Pumping chamber of an oil-sealed vane vacuum pump, and the body that its neighbours bolt to. Origin: rotor axis at mid-length; x runs from motor end to rear, y away from the oil tank, z up (mm).
- Steel rotor 61 × 69.94; vanes sweep a 70 bore centred at (y 3.15, z −3.15) at 11 m/s. Total end clearance 0.06, also hot.
- End plates at x ±35: M6 at (3.2, 45.9), (48.3, −19.6), (−42, −19.6); motor end also (27.2, −44.7), (−33.6, 27.7). Dowels 5 at (42.2, 21.2), (−4.8, −48.5).
- Tank at y −51: M8 studs x ±23, z ±54.
- Reed at y −42: three 13 wide fingers, 16 apart, tips centred at z 10; M4 at x ±8, z 37.
- Inlet flange 53 from the axis, facing 45° up: M6 at ±25 × ±26. Valve disc 31 needs 8 depth and a 4 mm guide pin; inlet bore 19.
- Foot: M8 at y 34, z −80.
- Oil at 80 °C.
- 3,000 a year.

The end clearance settles the material. Cast iron grows almost as the steel rotor does, so 0.06 mm survives 80 °C, and it can run bare against the vanes. I sand cast it, parted at mid-length with 1.5° draft, then mill the faces and hone the bore. The wall round the bore is 10 to 11 mm.

Six 9 mm inlet ports give 382 mm², more than the 284 mm² of the 19 mm inlet bore, so they do not throttle it. They start in a 38 mm pocket, 8 mm deep, which leaves 3.5 mm round the valve disc.

On the tank side the reed lies in a 52 × 44 mm well, 9 mm deep, so it and its screws stay below the joint face. Three 8 mm outlets open there. They are short, because gas left in them expands back into the chamber: together they hold 1.9 cm³. The tank flange is 13 mm thick, with milled seats behind it for the stud nuts.

The model, in CadQuery:

```python
"""Cylinder."""

from math import acos, atan2, cos, degrees, hypot, radians, sin, tan
import cadquery as cq


def polar(radius, angle, centre=(0, 0)):
    """(y, z) at an angle from the top, counted the way the rotor turns."""
    return centre[0] + radius * sin(radians(angle)), centre[1] + radius * cos(radians(angle))


AXIS_Z = 100
FOOT_H = 20
BASE = FOOT_H - AXIS_Z
DRAFT, STOCK = 1.5, 2
CLEAR_M8 = 9
TIE_TAP = (6, 1, 19)
FOOT_TAP = (8, 1.25, 12)
INLET_TAP = (6, 1, 11)
REED_TAP = (4, 0.7, 6.5)
BORE = 70
LENGTH = 70
ROTOR_D = 61
SEAL_GAP = 0.04
SEAL_LINE = -45
HALF = LENGTH / 2
CENTRE = polar((BORE - ROTOR_D) / 2 - SEAL_GAP, SEAL_LINE + 180)
BODY_R, LUG_R, EAR_R, DOWEL_D, DOWEL_DEPTH = 45, 9, 6, 5, 9
TIES = [polar(*place, CENTRE) for place in ((49, 0), (48, 110), (48, 250))]  # the top one is 1 mm further out: there the long screw that holds the motor clears its 80 mm spigot with its head
PLATE_SCREWS = [polar(48, angle, CENTRE) for angle in (150, 310)]  # at the motor end only
DOWELS = [polar(46, angle, CENTRE) for angle in (58, 190)]
FLANGE_Y, FLANGE_T, FLANGE_W, FLANGE_H, FLANGE_R, NUT_SEAT_X, NUT_SEAT_L = -51, 13, 66, 128, 6, 13, 18
STUDS = [(x, z) for x in (-23, 23) for z in (-54, 54)]
OUTLET_D, OUTLET_DEPTH, OUTLET_Z, OUTLET_X = 8, 17, 10, (-16, 0, 16)
LEG_Y, LEG_W = 34, 22
WELL_W, WELL_H, WELL_R, WELL_Z, WELL_DEPTH = 52, 44, 7, 23, 9
REED_Y = FLANGE_Y + WELL_DEPTH
REED_SCREWS = [(-8, -27), (8, -27)]
REED_HOLES = [(x, REED_Y, OUTLET_Z - y) for x, y in REED_SCREWS]
INLET_TILT = 45
PAD_HEIGHT = 53
INLET_L = 68
PAD = cq.Plane((0, *polar(PAD_HEIGHT, INLET_TILT)), (1, 0, 0), (0, *polar(1, INLET_TILT)))
INLET_SCREWS = [(u, v) for u in (-25, 25) for v in (-26, 26)]
VALVE_ROOM = 38
VALVE_FLOOR = 8
PORT_D, PORT_DEPTH, PORTS = 9, 27, [polar(13, 60 * k) for k in range(6)]
GUIDE_D = 4
GUIDE_DEPTH = 6
EDGE_R = 3
X, Y, Z = cq.Vector(1, 0, 0), cq.Vector(0, 1, 0), cq.Vector(0, 0, 1)


def turned(points, way, *profile):
    """A profile of (radius, z), revolved, that stands on each of the points."""
    body = cq.Workplane("XZ").polyline(profile).close().revolve(360, (0, 0, 0), (0, 1, 0)).val()
    return cq.Compound.makeCompound(
        [body.moved(cq.Location(cq.Plane(point, normal=way))) for point in points]
    )


def bore(body, points, way, d, depth):
    """Flat-bottomed holes that go that way from the points."""
    return body.cut(turned(points, way, (0, 0), (d / 2, 0), (d / 2, depth), (0, depth)))


def drill(body, points, way, d, depth):
    """Holes that end in a drill's point."""
    tip = depth + d / 2 / tan(radians(70))
    return body.cut(turned(points, way, (0, 0), (d / 2, 0), (d / 2, depth), (0, tip)))


def tap(body, points, way, d, pitch, depth):
    body = bore(body, points, way, d, depth)
    return drill(body, points, way, d - pitch, depth + 2 * pitch)


def ream(body, points, way, d, depth):
    body = bore(body, points, way, d, depth)
    return drill(body, points, way, d - 0.2, depth + 0.6)


def body_section(x, lugs, grow):
    """The body's outline at x: its circle, with lugs and ears blended into it."""
    inset = x * tan(radians(DRAFT))
    body_r, edge_r = BODY_R + grow - inset, EDGE_R + inset
    reach = body_r + edge_r  # from the centre to the centres of the blends
    ears = []
    for places, ear_r in ((lugs, LUG_R), (DOWELS, EAR_R)):
        for at in places:
            r = ear_r + grow - inset
            dy, dz = at[0] - CENTRE[0], at[1] - CENTRE[1]
            d = hypot(dy, dz)
            turn = degrees(acos((reach**2 + d**2 - (r + edge_r) ** 2) / (2 * d * reach)))
            lean = degrees(acos((d**2 + (r + edge_r) ** 2 - reach**2) / (2 * d * (r + edge_r))))
            ears.append((degrees(atan2(dy, dz)) % 360, at, r, turn, lean))
    ears.sort()

    section = cq.Workplane("YZ", origin=(x, 0, 0)).moveTo(*polar(body_r, ears[0][0] - ears[0][3], CENTRE))
    for i, (angle, at, r, turn, lean) in enumerate(ears):
        half = (180 - turn + lean) / 2
        before = polar(reach, angle - turn, CENTRE)
        after = polar(reach, angle + turn, CENTRE)
        following = ears[(i + 1) % len(ears)]
        end = following[0] - following[3] + (360 if i == len(ears) - 1 else 0)
        section = (
            section
            .threePointArc(polar(edge_r, angle + half, before), polar(r, angle + 180 + lean, at))
            .threePointArc(polar(r, angle, at), polar(r, angle + 180 - lean, at))
            .threePointArc(polar(edge_r, angle - half, after), polar(body_r, angle + turn, CENTRE))
            .threePointArc(polar(body_r, (angle + turn + end) / 2, CENTRE), polar(body_r, end, CENTRE))
        )
    return section.close().val()


def body_block(length, lugs, grow=0):
    """The drafted outline that cylinder and end plates share, from x = 0."""
    sections = [body_section(x, lugs, grow) for x in (0, length)]
    return cq.Workplane(obj=cq.Solid.makeLoft(sections, True))


def cylinder_casting():
    """Parted at x = 0."""
    flange_t = FLANGE_T + STOCK + 3.5
    flange = (  # tank flange
        cq.Workplane("YZ")
        .center(FLANGE_Y + FLANGE_T + 2.5 - flange_t / 2, 0)
        .rect(flange_t, FLANGE_H)
        .extrude(FLANGE_W / 2, taper=DRAFT)
        .faces(">X").edges("<Z or >Z").fillet(FLANGE_R)
    )
    pad_h = PAD_HEIGHT + STOCK + 1
    pad = (  # inlet pad
        cq.Workplane("YZ")
        .transformed(rotate=(0, 0, -INLET_TILT))
        .center(0, pad_h / 2)
        .rect(INLET_L, pad_h)
        .extrude(HALF + STOCK, taper=DRAFT)
    )
    neck = (  # outlet neck
        cq.Workplane("YZ")
        .polyline([(FLANGE_Y, -39), (-20, -39), (-30, 44), (FLANGE_Y, 44)])
        .close()
        .extrude(HALF - 4, taper=DRAFT)
    )
    rib = (  # rib from the flange to the inlet pad
        cq.Workplane("YZ")
        .polyline([(-42, 20), (16, 40), (10, 60), (-42, 58)])
        .close()
        .extrude(3, taper=10)
    )
    leg = (  # leg
        cq.Workplane("YZ")
        .center(LEG_Y, BASE - STOCK - 0.5 + 62 / 2)
        .rect(LEG_W, 62)
        .extrude(LEG_W / 2, taper=DRAFT)
    )
    return (
        flange
        .union(body_block(HALF + STOCK, TIES + PLATE_SCREWS, 1))
        .union(pad)
        .union(neck)
        .union(rib)
        .union(leg)
        .mirror("YZ", union=True)
    )


# machined faces
room = cq.Workplane("XY").box(LENGTH, 200, 200, centered=(True, False, False)).translate((0, FLANGE_Y, BASE))
cylinder = cylinder_casting().intersect(room).cut(cq.Workplane(PAD).rect(200, 200).extrude(50))

cylinder = bore(cylinder, [(-HALF, *CENTRE)], X, BORE, LENGTH)
for side in (-1, 1):
    cylinder = tap(cylinder, [(side * HALF, *at) for at in TIES], X * -side, *TIE_TAP)
    cylinder = drill(cylinder, [(side * HALF, *at) for at in DOWELS], X * -side, DOWEL_D, DOWEL_DEPTH)
    seats = (  # seats of the tank's nuts
        cq.Workplane("YZ", origin=(side * NUT_SEAT_X, 0, 0))
        .pushPoints([(FLANGE_Y + FLANGE_T + 6, end * FLANGE_H / 2) for end in (-1, 1)])
        .slot2D(2 * NUT_SEAT_L + 12, 12, 90)
        .extrude(side * HALF)
    )
    cylinder = cylinder.cut(seats)
cylinder = tap(cylinder, [(-HALF, *at) for at in PLATE_SCREWS], X, *TIE_TAP)
cylinder = bore(cylinder, [(x, FLANGE_Y, z) for x, z in STUDS], Y, CLEAR_M8, FLANGE_T)
well = (
    cq.Workplane("XZ", origin=(0, REED_Y, 0))
    .center(0, WELL_Z)
    .rect(WELL_W, WELL_H)
    .extrude(WELL_DEPTH)
    .edges("|Y").fillet(WELL_R)
)
cylinder = cylinder.cut(well)
cylinder = drill(cylinder, [(x, REED_Y, OUTLET_Z) for x in OUTLET_X], Y, OUTLET_D, OUTLET_DEPTH)
cylinder = tap(cylinder, REED_HOLES, Y, *REED_TAP)
cylinder = tap(cylinder, [(0, LEG_Y, BASE)], Z, *FOOT_TAP)
inward = PAD.zDir * -1
cylinder = bore(cylinder, [PAD.origin], inward, VALVE_ROOM, VALVE_FLOOR)
cylinder = ream(cylinder, [PAD.origin], inward, GUIDE_D, VALVE_FLOOR + GUIDE_DEPTH + 0.5)
cylinder = drill(cylinder, [PAD.toWorldCoords(at) for at in PORTS], inward, PORT_D, PORT_DEPTH)
cylinder = tap(cylinder, [PAD.toWorldCoords(at) for at in INLET_SCREWS], inward, *INLET_TAP)

result = cylinder
```
